A quadcopter's main board carries its motion sensor, and rotor vibration at 100 to 150 Hz must be kept from reaching it through the four mounting points. At each point the 1.0 mm thick board has a 4.2 mm hole round a fixed plastic post of 2.9 mm, which rises 2.8 mm from a 4.7 mm shoulder; a screw with a 5 mm flange closes down on the post's top. The board's underside is to stand 1 mm above the shoulder, it may reach about 75 °C, and hard contact with post, shoulder or screw is not allowed. With four in each aircraft, 200,000 are used a year.

Something soft has to separate the board from the post on every side, so the shape is a grommet: a waist through the hole and a flange on each face.

The waist is 4.2 mm across and 1.0 mm long, matching the board, with a 2.9 mm bore. That leaves 0.65 mm of rubber all round the post. The flanges are 5.8 mm across and 1 mm thick; they overlap the board by 0.8 mm and set its height.

The free height is 3.0 mm against a 2.8 mm post. The screw therefore stops on the post after squeezing the rubber by 0.2 mm, so every corner gets the same preload whatever the screwdriver does. About half of the squeeze falls to the lower flange, so the board stands some 0.9 mm above the shoulder, 0.1 mm under the nominal; a small rubber moulding varies as much.

Silicone stays soft at 75 °C. It also stretches enough for the moulded waist to strip out of its cavity, and for a flange to be pushed through the board's hole.

Alone, though, the damper does not keep the rotors' vibration from the sensor. The board, 64 by 34 mm, weighs about 8 g with its parts. Shoulder and screw bear on the flanges over rings of 3.5 and 5.8 mm² beyond the hole's edge, through 1 mm of rubber. Even in soft silicone of 0.7 MPa that makes 0.7 × 9.3 / 1 = 6.5 N/mm at each corner, 26 N/mm in all, and a natural frequency of about 290 Hz. Isolation begins only at 1.4 times that, near 400 Hz; at 100 to 150 Hz the sensor gets 1.1 to 1.4 times what the posts do.

A damper soft enough to isolate could not hold the board. For 50 Hz the four together may have no more than 0.8 N/mm, and the power button's switch, which stands on the board, is pressed with 1.6 N: the board would sink 2 mm, with 1 mm of room below it. So the damper stays firm and keeps the board off post, shoulder and screw, and the sensor needs a soft mount of its own.

That mount is asked of the main board's designer: a carrier 12 by 12 mm for the motion sensor, with a 4 mm brass plate that brings it to 5 g, on pads of soft foam 3 mm high and of no more than 0.5 N/mm in all, and with a thin ribbon to the board. It stands about 9 mm high, between the satellite receiver's socket and the power switch, where 12 mm are free under the roof. The aircraft gains 5 g.

The carrier's natural frequency is 50 Hz, so it lets through 0.34 of the board's vibration at 100 Hz and 0.13 at 150 Hz. With what the damper adds, the sensor gets 1.14 × 0.34 = 0.39 and 1.38 × 0.13 = 0.18 of what the posts do. Without the carrier the damper does not meet the need.

CAD program (CadQuery, mm):

```python
"""Damper. The board's underside is at z = 0, and the post's shoulder below it, at the lower flange's underside."""

import cadquery as cq

MAIN_T = 1.0
DAMPER_D, DAMPER_NECK, DAMPER_FLANGE, DAMPER_POST = 5.8, 4.2, 1, 2.9

damper = (
    cq.Workplane("XY")
    .workplane(offset=-DAMPER_FLANGE)
    .circle(DAMPER_D / 2)
    .extrude(DAMPER_FLANGE)
    .faces(">Z")
    .workplane()
    .circle(DAMPER_NECK / 2)
    .extrude(MAIN_T)
    .faces(">Z")
    .workplane()
    .circle(DAMPER_D / 2)
    .extrude(DAMPER_FLANGE)
    .faces(">Z")
    .workplane()
    .hole(DAMPER_POST)
)

result = damper
```
